This part is the front of a 2 kg walking robot's trunk. It ties hip drives, shoulder drives and battery together. Datum: midway between the hip axes, on the hip drives' front faces; x sideways, y up.

- Hip drives: axes at x ±34, y 0. Pilots for 2 mm screws lie 14, 21 and 28 inward of each axis, 7 above and below, and one more 28 inward at the axis's height. A ridge 7.6 wide and 2 high reaches 17.8 inward. Round each axis a boss 14 across stands 2 high, and a 20 mm disc turns 4 in front of the face.
- Shoulder drives: outer faces pass through x ±44.6, y 97.2 (the axis), spreading 8° downward. Pilots lie 14, 21 and 28 down the face, 12.25 behind the datum.
- Back plate: screwed to the same drives from behind, its inner face 38.5 behind the datum.
- Head deck: underside at y 109.7; holes for M2 screws at x ±21, 6.25 behind, of which only the one at the robot's right gets a screw.
- Chest cover: M2 screws at (±37, 105.5) and (±46.5, 17.5).
- Battery: 72 x 34 x 15, long side along x, centred at y 35.5, on 2 mm foam pads behind the plate; slides in from the robot's left; 12 mm strap.
- Lead grommet: 16 mm hole, 39 to the robot's right, y 56.
- Hip torque: 1.67 N m at stall.
- 2,000 a year, indoors.

Everything here meets at flat faces, so one 2 mm sheet of 5052-H32 can do it: laser cut, bent, tapped M2 and powder coated. If the front alone took a hip's stall torque, four screws on a 14 mm square would carry 1,670 / (4 x 9.9) = 42 N each.

The sides fold back along the 8° flanks as cheeks with three holes each. They stop 4.2 mm short of the drive's centre line, which leaves its ridge free. Two lugs at the top carry the deck.

The battery's bay comes out of the same sheet. Three tabs, 16 mm wide, are cut from under the pack and bent up above it, below it and at its right end. They reach 9 mm behind the inner face and leave room for foam. The left end stays open for sliding, and a slot there takes the strap. Relief slots beside the cheeks and lugs keep the bends from tearing the plate.

CAD program (FreeCAD, mm):

```python
"""Torso plate. The front plate. Three tabs, lanced from under the battery, make its bay; the bay is open toward -x, the robot's left"""

import FreeCAD as App
import Part
from FreeCAD import Vector
from math import atan2, cos, degrees, radians, sin

SHEET, BEND_R = 2, 2
SETBACK = SHEET + BEND_R
RELIEF = 2
SCREW_HOLE = 2.2
BOLT_HOLE = 2.4
M2 = 2
CASE_H = 38.5
SPAN = 51.5  # over the discs at both ends of a drive's axis
HORN_T = 4
HORN_GAP = 2
BOSS_H = 2
RIDGE_END = 14
CASE_FRONT = SPAN / 2 - HORN_T - HORN_GAP - BOSS_H
SEAT_ROWS, SEAT_V = (14, 21, 28), 7
SEAT_HOLES = [(u, v) for u in SEAT_ROWS for v in (-SEAT_V, SEAT_V)] + [(SEAT_ROWS[2], 0)]
SEAT_START, SEAT_END, SEAT_NOTCH = 10.8, 31.5, 4.2  # a plate on a drive keeps clear of its discs and ridge
U_REACH = 23
LINK_W = 21
LEG_X = 34
SHOULDER_X, SHOULDER_UP, SHOULDER_TILT = 75.3, 101.5, 8  # heights in the torso count from the hip roll axes
TORSO_HALF = CASE_H / 2 + SHEET
TORSO_TOP, WAIST_UP, TORSO_LOW = 109.7, 55, 13
DECK_SCREW = (21, 13)
TAB_W, TAB_L, NECK_NOTCH = 12, 13, 9
SHELL_SCREWS = [(s * x, y) for x, y in ((37, 105.5), (46.5, 17.5)) for s in (-1, 1)]
GROMMET_AT = (39, 56)
GROMMET_HOLE = 16
BATTERY, BATTERY_UP, BAY_PLAY = (72, 34, 15), 35.5, 0.3
STOP_PAD = (16, 6, 1.5)  # foam between the pouch and each tab
STOP_W, STOP_H, STOP_WINDOW = 16, 11, 22  # tabs above and below the battery and at its right end; their windows clear the brake's die
STRAP_W = 12
STRAP_T = 1.2


def lean(side, angle):
    """Straight down, swung outward by the angle on that side."""
    return Vector(side * sin(radians(angle)), 0, -cos(radians(angle)))


def flank(down, out=0):
    """A point of the torso's sloping side, so far down from the shoulder pitch axis and out from the side's face."""
    along = out - U_REACH - SPAN / 2 + CASE_FRONT + SHEET
    p = Vector(SHOULDER_X, 0, SHOULDER_UP) + lean(1, 90 + SHOULDER_TILT) * along + lean(1, SHOULDER_TILT) * down
    return p.x, p.z


def flank_at(height):
    return flank((flank(0)[1] - height) / cos(radians(SHOULDER_TILT)))


def both_sides(half):
    """The corners of a symmetric outline, counter-clockwise, from those of its right half listed top down."""
    return half[::-1] + [(-x, y) for x, y in half if x]


def place(x, y, angle=0):
    return App.Placement(Vector(x, y, 0), App.Rotation(Vector(0, 0, 1), angle))


def fillet(solid, radius, middles):
    """Rounds the edges that have their middles at these points."""
    edges = [e for e in solid.Edges if any(e.CenterOfMass.distanceToPoint(p) < 0.01 for p in middles)]
    return solid.makeFillet(radius, edges)


def hole(x, y, diameter):
    return Part.makeCylinder(diameter / 2, SHEET, Vector(x, y, 0))


def slot(length, width, at):
    """A slot through the sheet; its length is between the centres of its ends."""
    x, r = length / 2, width / 2
    outline = [
        Part.LineSegment(Vector(-x, -r, 0), Vector(x, -r, 0)),
        Part.Arc(Vector(x, -r, 0), Vector(x + r, 0, 0), Vector(x, r, 0)),
        Part.LineSegment(Vector(x, r, 0), Vector(-x, r, 0)),
        Part.Arc(Vector(-x, r, 0), Vector(-x - r, 0, 0), Vector(-x, -r, 0)),
    ]
    face = Part.Face(Part.Wire([edge.toShape() for edge in outline]))
    return face.extrude(Vector(0, 0, SHEET)).transformed(at.toMatrix())


def window(x, y, length, width):
    """A rounded rectangle through the sheet, from its low corner."""
    box = Part.makeBox(length, width, SHEET, Vector(x, y, 0))
    return fillet(box, 0.9, [Vector(a, b, SHEET / 2) for a in (x, x + length) for b in (y, y + width)])


def flange(start, end, top, holes=(), diameter=0):
    """A bend along an edge of the sheet and its flange, which leaves to the left of start-end and rises to the top.
    Holes are given along the edge from its middle, and up from the outer face."""
    a, b = Vector(*start, 0), Vector(*end, 0)
    along, middle = b - a, (a + b) * 0.5
    width = along.Length
    section = Part.Face(Part.makePolygon([
        Vector(-width / 2, 0, 0),
        Vector(width / 2, 0, 0),
        Vector(width / 2, 0, SHEET),
        Vector(-width / 2, 0, SHEET),
        Vector(-width / 2, 0, 0),
    ]))
    bend = section.revolve(Vector(0, 0, SETBACK), Vector(1, 0, 0), 90)
    lip = Part.makeBox(width, SHEET, top - SETBACK, Vector(-width / 2, BEND_R, SETBACK))
    lip = fillet(lip, 2, [Vector(s * width / 2, BEND_R + SHEET / 2, top) for s in (-1, 1)])
    for x, z in holes:
        lip = lip.cut(Part.makeCylinder(diameter / 2, SHEET, Vector(x, BEND_R, z), Vector(0, 1, 0)))
    at = place(middle.x, middle.y, degrees(atan2(along.y, along.x)))
    return bend.fuse(lip).transformed(at.toMatrix())


def servo_seat(holes):
    """What a plate on the servo's face leaves open: the ridge and the screws."""
    return Part.makeCompound([slot(2 * RIDGE_END, 2 * SEAT_NOTCH, place(0, 0))] + [hole(u, v, SCREW_HOLE) for u, v in holes])


def torso_frame(openings):
    """What front and back plate share. The outer face lies on z = 0; here z runs backward, and the brief's datum is at z = 2."""
    hip, tab, waist = LEG_X - SEAT_START, DECK_SCREW[0], flank_at(WAIST_UP)
    side = [flank_at(TORSO_TOP), waist, (waist[0], TORSO_LOW), (hip, SEAT_START), (hip, -LINK_W / 2)]
    notch = [(tab - TAB_W / 2, TORSO_TOP - NECK_NOTCH), (tab - TAB_W / 2, TORSO_TOP - SETBACK), (tab + TAB_W / 2, TORSO_TOP - SETBACK), (tab + TAB_W / 2, TORSO_TOP)]
    long, mid = SEAT_END - SEAT_START, (SEAT_START + SEAT_END) / 2

    points = [Vector(x, y, 0) for x, y in both_sides(notch + side)]
    plate = Part.Face(Part.makePolygon(points + points[:1])).extrude(Vector(0, 0, SHEET))
    plate = fillet(plate, 2, [Vector(x, y, SHEET / 2) for x, y in both_sides([notch[0], *side])])

    cuts = list(openings)
    for s in (1, -1):
        cheek = place(s * flank(mid)[0], flank(mid)[1], s * SHOULDER_TILT)
        gap = Part.makeBox(2 * SETBACK, long, SHEET, Vector(-SETBACK, -long / 2, 0))
        cuts.append(gap.transformed(cheek.toMatrix()))
        for end in (-1, 1):
            cuts.append(slot(2 * SETBACK + 1, RELIEF, cheek * place(0, end * (long + RELIEF) / 2)))
        cuts.append(slot(2 * SETBACK + 1, RELIEF, place(s * (tab + TAB_W / 2 + RELIEF / 2), TORSO_TOP, 90)))
        cuts.append(servo_seat(SEAT_HOLES).transformed(place(s * LEG_X, 0, 90 + s * 90).toMatrix()))
    plate = plate.cut(cuts)

    flanges = []
    for s in (1, -1):
        ends = [(s * x, y) for x, y in (flank(SEAT_START, -SETBACK), flank(SEAT_END, -SETBACK))]
        bolts = [(s * (u - mid), TORSO_HALF - SEAT_V) for u in SEAT_ROWS]
        flanges.append(flange(*ends[::s], TORSO_HALF - SEAT_NOTCH, bolts, BOLT_HOLE))
        ends = [(s * tab - TAB_W / 2, TORSO_TOP - SETBACK), (s * tab + TAB_W / 2, TORSO_TOP - SETBACK)]
        flanges.append(flange(*ends, TAB_L, [(0, TORSO_HALF - DECK_SCREW[1])], M2))
    return plate.fuse(flanges)


BAY_END, BAY_SIDE = BATTERY[0] / 2 + STRAP_T, BATTERY[1] / 2 + BAY_PLAY
STOPS = [place(0, BATTERY_UP, turn) * place(far, 0) for turn, far in ((0, BAY_END), (90, BAY_SIDE), (-90, BAY_SIDE))]

behind = STOP_PAD[2] + SETBACK
roots = [stop * place(behind, 0) for stop in STOPS]

width, reach = STOP_W + 2 * RELIEF, BAY_SIDE + behind + RELIEF
windows = window(-width / 2, BATTERY_UP - reach, width, 2 * reach).fuse(
    window(BAY_END + behind + RELIEF - STOP_WINDOW, BATTERY_UP - width / 2, STOP_WINDOW, width))
for root in roots:
    tongue = Part.makeBox(2 * RELIEF, STOP_W, SHEET, Vector(0, -STOP_W / 2, 0))
    windows = windows.cut(tongue.transformed(root.toMatrix()))

openings = [windows]
openings.append(slot(STRAP_W + 4 - (STRAP_T + 1), STRAP_T + 1, place(-(BATTERY[0] + STRAP_T) / 2, BATTERY_UP, 90)))
openings.append(hole(*GROMMET_AT, GROMMET_HOLE))
openings += [hole(x, y, M2) for x, y in SHELL_SCREWS]

stops = []
for root in roots:
    start, end = [root.multVec(Vector(0, y, 0)) for y in (-STOP_W / 2, STOP_W / 2)]
    stops.append(flange((start.x, start.y), (end.x, end.y), STOP_H))

result = torso_frame(openings).fuse(stops).removeSplitter()
Part.show(result)
```
